A toy drone has a foam body and a polypropylene frame that carries its motors and battery. Foam won't hold a screw, so a small part must join the two at four places.

- Frame side: a lug 1 mm thick with a 1.6 mm hole. A 1.4 x 4 mm tapping screw comes up through it. Take the lug's top and the screw's axis as datum.
- Foam side: an upright wall 2.7 mm from the screw's axis at the lug, which leans 0.7 degree toward the axis going up. It runs straight for 9.1 mm to each side of that axis, and a ledge hangs 5.1 mm above the lug.
- Load: 3 N along the screw, when the drone lands at 10 g.
- The foam bears only a few tenths of a megapascal.
- The frame may be taken out for repair and screwed in again.
- Fixing to the foam is by hot-melt glue. 200,000 a year.

The foam is the weak partner, so the glued face is as large as the wall allows: a plate 18 mm long and 5 mm high. In shear that is 3 / 90 = 0.033 MPa. The screw pulls 2.7 mm away from the wall, and those 8 N mm add about 0.1 MPa at the plate's edge, which the foam can bear.

I mould it in ABS, which hot-melt grips well and which holds a tapping screw through several removals. The boss is 3 mm across and joined to the 1.15 mm plate by a web of its own width. Its pilot hole is 1.1 mm wide and 3.7 mm deep. The screw enters by 3 mm, so it never bottoms. The outer faces have 0.7 degree of draft from the foot, where the mould parts. So the glued face leans as the wall does. At the foot it is 2.6 mm from the screw's axis, which leaves 0.1 mm for the glue.

The model, in CadQuery:

```python
"""Anchor. A plate that is glued flat on the foam's wall, with a boss for a screw of the frame."""

import cadquery as cq

DRAFT = 0.7
LEAD_IN = 0.2
PILOT_D = 1.1
PILOT_DEPTH = 3.7
PILOT_POINT = 0.8
BOSS_R = 1.5
ANCHOR_L = 18
ANCHOR_H = 5
ANCHOR_T = 1.15
ANCHOR_REACH = 2.6
ANCHOR_BOSS_H = 4.7


def pilot(depth=PILOT_DEPTH):
    """The hole for a tapping screw, from its mouth at the origin up, with a lead-in and a tapered end."""
    r = PILOT_D / 2
    return (
        cq.Workplane("XZ")
        .polyline([
            (0, 0),
            (r + LEAD_IN, 0),
            (r, LEAD_IN),
            (r, depth - PILOT_POINT),
            (r - LEAD_IN, depth),
            (0, depth),
        ])
        .close()
        .revolve(360, (0, 0), (0, 1))
    )


plate_y = ANCHOR_REACH - ANCHOR_T / 2

plate = (
    cq.Workplane("XY")
    .center(0, plate_y)
    .rect(ANCHOR_L, ANCHOR_T)
    .extrude(ANCHOR_H, taper=DRAFT)
)

boss = (
    cq.Workplane("XY")
    .moveTo(-BOSS_R, 0)
    .threePointArc((0, -BOSS_R), (BOSS_R, 0))
    .lineTo(BOSS_R, plate_y)
    .lineTo(-BOSS_R, plate_y)
    .close()
    .extrude(ANCHOR_BOSS_H, taper=DRAFT)
)

result = plate.union(boss).cut(pilot())
```
